Inside a small worm gearbox, a crossed roller bearing must be kept from sliding out of its seat. Please design what keeps it there; we need 150 a year.

The datum is the floor of the gear room, which is 65 mm in diameter. The bearing lies sunk in that floor, flush with it. Its outer ring is 41 mm in diameter, with a flat face from 37.5 mm outward. Its inner ring turns and is 32.4 mm across; a 32 mm spacer stands on it and turns too. The worm wheel's side runs 2.5 mm above the floor and reaches nearly to the room's wall.

Four M2.5 threads are provided in the floor on a 49 mm circle. In the worst position the arm and its load press on the bearing with 140 N toward the gear room, more when the robot is jolted. The room is greased and sealed.

With 2.5 mm between floor and wheel, this has to be a flat ring with nothing standing proud. It is 2 mm thick and leaves 0.5 mm to the wheel. Countersunk M2.5 heads are 1.55 mm high, so they disappear in it.

The 37.5 mm hole covers exactly the flat face of the bearing's outer ring, 1.75 mm all round, and stays 2.75 mm clear of the turning spacer. The outside is 58 mm, which leaves 4.5 mm from the screw circle to the edge and drops easily into the 65 mm room.

The straight push is small: 140 N over four screws is 35 N each, so 6061 sheet is enough for it even when jolts multiply it. The arm's tilting moment is shared by the bearing's seat and the shaft's second bearing; what the ring gets of it is to be tested. The ring is cut by laser, then drilled and countersunk. It needs no finish in grease.

The model, in CadQuery:

```python
"""Keeper ring. The gear room's floor is at z = 8 and the worm wheel's middle at z = 0, so the brief's "above the floor" is toward lower z here.
The ring lies on the floor with its face at z = 8; the screws' heads are flush with its other face, at z = 6."""

import cadquery as cq

CLEAR = {2: 2.4, 2.5: 2.9, 3: 3.4, 4: 4.5, 5: 5.5, 6: 6.6, 8: 9}
SUNK_HEAD = {2.5: (5.6, 1.5), 3: (6.72, 2), 4: (8.96, 2.5), 6: (13.44, 4)}  # ISO 10642: head, key
OUTPUT_SEAT = 8
KEEPER_THICK = 2
KEEPER_PCD = 49


def make_keeper_ring():
    return (
        cq.Workplane("XY", origin=(0, 0, OUTPUT_SEAT - KEEPER_THICK))
        .circle((KEEPER_PCD + 9) / 2)
        .circle(37.5 / 2)
        .extrude(KEEPER_THICK)
        .faces("<Z")
        .workplane()
        .polarArray(KEEPER_PCD / 2, 45, 360, 4)
        .cskHole(CLEAR[2.5], SUNK_HEAD[2.5][0], 90)
    )


result = make_keeper_ring()
```
